Each lever of a corkscrew turns on one pivot, fixed for good at assembly. With two levers a tool, that makes 400,000 a year.

Going inward from the seat of the pivot's head:
- 0 to 2.2 mm: front cheek, plastic, 4 mm hole. The seat is the floor of a round recess, 6 mm across and 0.3 mm deep.
- 2.2 to 8.4 mm: slot with the lever, 5.2 mm thick round its 4 mm hole.
- 8.4 to 10.9 mm: rear cheek, plastic, 4 mm hole.
- Then a steel washer, ISO 7089 M3: 7 mm across, 3.2 mm bore, 0.5 mm thick.

The lever pushes sideways with up to 360 N, and must still swing freely after the pivot is set. The cheeks must not be squeezed. The front end shows, beside chromed parts, and the tool is put away damp.

Setting a plain rivet would clamp the soft cheeks onto the lever. So this one has a shoulder: the shank is 11.1 mm long and ends 0.2 mm past the rear cheek, and the washer is rolled down against steel. At 10.9 mm it would end level and leave nothing to spare: with a shank 0.1 mm too short, or cheeks 0.1 mm too thick, the washer would squeeze the plastic before it met the shoulder. The 0.2 mm covers both at once, and lets the rivet slide endways by as much when all sizes are true.

The shank is 3.9 mm, a running fit in the 4 mm holes, and bears in both cheeks. The front one sees 180/(3.9 × 2.2) = 21 MPa. Bending at the middle of the lever is about 180 N × 3 mm on 5.8 mm³, or 93 MPa, which is easy for steel.

Beyond the shoulder the tail is 3 mm across with a 2 mm hollow, thin enough to roll outward to 5 mm over the washer.

I cold head it from soft C10C steel, which suits the quantity and lets the tail roll without splitting, and plate it with nickel for looks and damp. The domed head, 5.3 mm across and 1.5 mm high, rests on the recess's floor and stands 1.2 mm proud. Rolling strains the plating on the tail, so rust there needs a test.

The part in OpenSCAD (millimetres):

```openscad
/*
Rivet. A semi-tubular shoulder rivet; before its tail is rolled over the washer, that metal stands as a tube.
*/

$fn = 96;

CHEEK_Z = 5.6;
RECESS_H = 0.3;
HEAD_D = 5.3;
HEAD_H = 1.5;
HEAD_RIM = 0.3;
END_PLAY = 0.2; // the shoulder stands this far past the rear cheek, so the washer can't squeeze the cheeks
SHANK_D = 3.9;
SHANK_L = 2 * CHEEK_Z - RECESS_H + END_PLAY; // bears in both cheeks; its shoulder carries the washer
TAIL_D = 3;
HOLLOW_D = 2;
ROLL_D = 5;
ROLL_H = 0.6;
TUBE_L = 1.9;
WASHER_T = 0.5;
rolled = true;

grip = SHANK_L + WASHER_T;
dome_h = HEAD_H - HEAD_RIM;
dome_r = (pow(HEAD_D / 2, 2) + pow(dome_h, 2)) / (2 * dome_h);
half_angle = atan2(dome_h, HEAD_D / 2);

roll_w = (ROLL_D - HOLLOW_D) / 4; // half the width of the roll's section
roll_r = (pow(roll_w, 2) + pow(ROLL_H, 2)) / (2 * ROLL_H);
roll_angle = 2 * atan2(ROLL_H, roll_w);

// Points of an arc about c, from angle a to angle b
function arc(c, r, a, b, steps = 32) =
    [for (i = [0:steps]) let (t = a + (b - a) * i / steps) c + r * [cos(t), sin(t)]];

module profile() {
    polygon([
        each arc([0, HEAD_H - dome_r], dome_r, 90, 90 - 2 * half_angle),
        [HEAD_D / 2, 0],
        [SHANK_D / 2, 0],
        [SHANK_D / 2, -SHANK_L],
        [TAIL_D / 2, -SHANK_L],
        each (rolled
            ? concat(
                [[TAIL_D / 2, -grip]],
                arc([(ROLL_D + HOLLOW_D) / 4, -grip - ROLL_H + roll_r], roll_r,
                    -90 + roll_angle, -90 - roll_angle)
            )
            : [[TAIL_D / 2, -grip - TUBE_L], [HOLLOW_D / 2, -grip - TUBE_L]]),
        [HOLLOW_D / 2, -SHANK_L],
        [0, -SHANK_L]
    ]);
}

rotate_extrude() profile();
```
